- Two of these, inner faces 27 apart, form a cradle that holds a small camera beside its tilt motor.
- Datum: x along the tilt axis, z up from it.
- Motor cross plate at x = 21 to 23: tabs 6.2 high at z = ±15.8, 2 long.
- Camera shelf, z = -21.1 to -19.1: tabs 5.5 wide at x = -26.5, 1.2 long, and 8.5 wide at x = 10.7, 2 long.
- Camera: 59 wide, 41 high, up to 85 g, standing on the shelf from x = -51.5 to 7.5. Its face and lens stay clear.
- A strap 20 wide, centred on x = -8.8, passes through both frames and under the shelf.
- The motor's bell turns with the cradle. It is Ø17 at x = 23 and widens to Ø27.5 at x = 25.4, more than the gap between the frames.
- 5 g landings. 4,000 a year.

An L suits this job: an upright at the motor's cross plate and a low foot under the camera, leaving the lens free. It is routed from 2 mm phenolic laminate, and one shape serves front and back.

The foot's top edge is 3 mm above the shelf, a low lip that keeps the camera from sliding off. A notch 21 mm wide lets the strap through. Only 5.3 mm of height is left under it. With an 85 g camera at 5 g, half the load bends that section with 0.049 N m, or about 5 MPa.

The upright is 7.6 mm wide, which leaves material on both sides of the tab slots. Between them its outer edge is cut back to x = 23.8, because the bell's rim is wider than the gap between the frames.

Two Ø3.2 holes, one at the top of the upright and one in a boss at the corner, take screws into 27 mm standoffs. These hold the frames while the tabs are bonded.

The part in CadQuery (millimetres):

```python
"""Cradle frame, drawn flat: y here is the brief's z, and z is the thickness."""

import cadquery as cq

PLATE = 2
SLOT_PLAY = 0.1  # room for the epoxy that bonds the tabs of cross plate and shelf
RELIEF, RELIEF_INSET = 0.9, 0.25  # drilled into square inside corners, so that tabs seat
ROUTED_CORNER = 0.8
M3_CLEAR = 3.2
MOTOR_LENGTH = 25
PITCH_FACE = 48
PITCH_BELL = PITCH_FACE - MOTOR_LENGTH
CRADLE_WEB = PITCH_BELL - PLATE / 2
FOOT_END, FOOT_BOTTOM, FOOT_TOP, HEEL = -33.7, -26.5, -16.1, 9.5
UPRIGHT_INNER, UPRIGHT_OUTER, UPRIGHT_TOP = 18.2, 25.8, 26.4
WAIST, WAIST_FROM, WAIST_TO, WAIST_SLOPE = 23.8, -7.3, 10.7, 2
CRADLE_POSTS = [(CRADLE_WEB, 22.6), (16.7, -15.8)]
POST_BOSS = 3.5
WEB_TAB_AT = 15.8
WEB_TAB = 6.2
SHELF_TOP = -19.1
SHELF_TABS = [(-26.5, 5.5, 1.2), (10.7, 8.5, PLATE)]  # middle, width, length
STRAP_AT = -8.8
STRAP_SLOT = 21
NOTCH_FLOOR = -21.2


def profile(corners):
    """A plate through corners (x, y, radius)."""
    plate = cq.Workplane("XY").polyline([c[:2] for c in corners]).close().extrude(PLATE)
    for x, y, radius in corners:
        corner = cq.selectors.NearestToPointSelector((x, y, PLATE / 2))
        plate = plate.edges("|Z").edges(corner).fillet(radius)
    return plate


def tab_slot(plate, x, y, width, height):
    """The plate with a slot for a tab, its square corners relieved."""
    width, height = width + SLOT_PLAY, height + SLOT_PLAY
    plate = plate.faces(">Z").workplane(origin=(0, 0, PLATE)).center(x, y).rect(width, height).cutThruAll()
    return (
        plate.faces(">Z").workplane(origin=(0, 0, PLATE)).center(x, y)
        .rarray(width - 2 * RELIEF_INSET, height - 2 * RELIEF_INSET, 2, 2)
        .hole(RELIEF)
    )


notch_from, notch_to = STRAP_AT - STRAP_SLOT / 2, STRAP_AT + STRAP_SLOT / 2
boss_x, boss_top = CRADLE_POSTS[1][0] - POST_BOSS, CRADLE_POSTS[1][1] + POST_BOSS
frame = profile([
    (FOOT_END, FOOT_BOTTOM, 0.5), (UPRIGHT_OUTER, FOOT_BOTTOM, HEEL), (UPRIGHT_OUTER, WAIST_FROM - WAIST_SLOPE, 2), (WAIST, WAIST_FROM, 2),
    (WAIST, WAIST_TO, 2), (UPRIGHT_OUTER, WAIST_TO + WAIST_SLOPE, 2), (UPRIGHT_OUTER, UPRIGHT_TOP, 2), (UPRIGHT_INNER, UPRIGHT_TOP, 2),
    (UPRIGHT_INNER, boss_top, ROUTED_CORNER), (boss_x + 1, boss_top, 3), (boss_x - 0.5, FOOT_TOP, ROUTED_CORNER),
    (notch_to, FOOT_TOP, 0.3), (notch_to, NOTCH_FLOOR, ROUTED_CORNER), (notch_from, NOTCH_FLOOR, ROUTED_CORNER), (notch_from, FOOT_TOP, 0.3),
    (FOOT_END, FOOT_TOP, 0.5)])
for y in (WEB_TAB_AT, -WEB_TAB_AT):
    frame = tab_slot(frame, CRADLE_WEB, y, PLATE, WEB_TAB)
for middle, width, _ in SHELF_TABS:
    frame = tab_slot(frame, middle, SHELF_TOP - PLATE / 2, width, PLATE)
frame = frame.faces(">Z").workplane(origin=(0, 0, PLATE)).pushPoints(CRADLE_POSTS).hole(M3_CLEAR)

result = frame
```
